Padding for one side of a pelvic support on an operating table, 100 a year. Datum: the axis of an upright post at the table's middle; x toward the feet, y outward, z from the support plate.
- The plate's edge runs through (32, 30), (52, 150), (20, 280) and along y = 280.
- A fixed cushion, 68 mm high, borders it along (-30, 28), (-128, 100), (-196, 160) and (-196, 280). The tops must be level.
- The post's tube is 50 mm in diameter. From 68 mm above the plate upward it carries a foam roll 170 mm in diameter. Tube and roll lift off together by hand.
- Two pegs, 12 mm thick and 20 high, stand at (-10, 110) and (-130, 225).
- It carries up to half of an 800 N pelvis.
- It must lift off without tools, and have a closed skin that can be wiped with disinfectant.

A closed skin without seams points to integral-skin foam, moulded in one shot. The height is 68 mm to meet the neighbouring cushion. The outline keeps about 5 mm from that cushion, which can stay in place when the wedge is lifted out, and 7 mm from the post's tube. The post must come off first, because its roll covers the wedge's inner edge by about 50 mm. That takes no tools either.

Toward the feet it overhangs the plate by 2 to 4 mm, which keeps the plate's hard edge under the foam. The area is about 47,000 mm2, so 400 N presses with only 8 to 9 kPa on average.

The sides taper by 2 degrees to leave the mould, and the top edge is rounded by 7 mm. Two blind holes of 11.5 mm grip the 12 mm pegs. They are 21 mm deep, so the foam rests on the plate and not on the pegs. Two pegs also stop it from turning.

CAD program (FreeCAD, mm):

```python
"""Far wedge."""

import math

import FreeCAD as App
import Part
from FreeCAD import Vector

TABLE_HALF = 280
CUSHION_T = 68
CUSHION_EDGE = 7
FOAM_DRAFT = 2
WEDGE_RIM = [(36, 32, 14), (56, 150, 30), (22, TABLE_HALF, 20), (-191, TABLE_HALF, 12), (-191, 162, 45), (-125, 104, 65), (-27, 32, 20)]
PEG_D = 12
PEG_L = 20
WEDGE_PEGS = [(-10, 110), (-130, 225)]


def outline(corners, z=0, inset=0):
    """A polygon; a third number rounds that corner."""
    points = [Vector(x, y, z) for x, y, r in corners]
    normals = []
    for i, p in enumerate(points):
        along = points[(i + 1) % len(points)] - p
        normals.append(Vector(along.y, -along.x, 0).normalize())

    arcs = []
    for i, (x, y, r) in enumerate(corners):
        before, after = normals[i - 1], normals[i]
        middle = before + after
        center = points[i] - middle * (r / (1 + before.dot(after)))
        middle.normalize()
        arcs.append([center + n * (r - inset) for n in (before, middle, after)])

    edges = []
    for i, arc in enumerate(arcs):
        edges.append(Part.Arc(*arc).toShape())
        edges.append(Part.LineSegment(arc[2], arcs[(i + 1) % len(arcs)][0]).toShape())
    return Part.Wire(edges)


corners = WEDGE_RIM
pegs = WEDGE_PEGS

inset = CUSHION_T * math.tan(math.radians(FOAM_DRAFT))
part = Part.makeLoft([outline(corners), outline(corners, CUSHION_T, inset)], True, True)

top_edges = [e for e in part.Edges if e.CenterOfMass.z > CUSHION_T - 0.1]
part = part.makeFillet(CUSHION_EDGE, top_edges)

part = part.cut([Part.makeCylinder((PEG_D - 0.5) / 2, PEG_L + 1, Vector(x, y, 0)) for x, y in pegs])

result = part
Part.show(result)
```
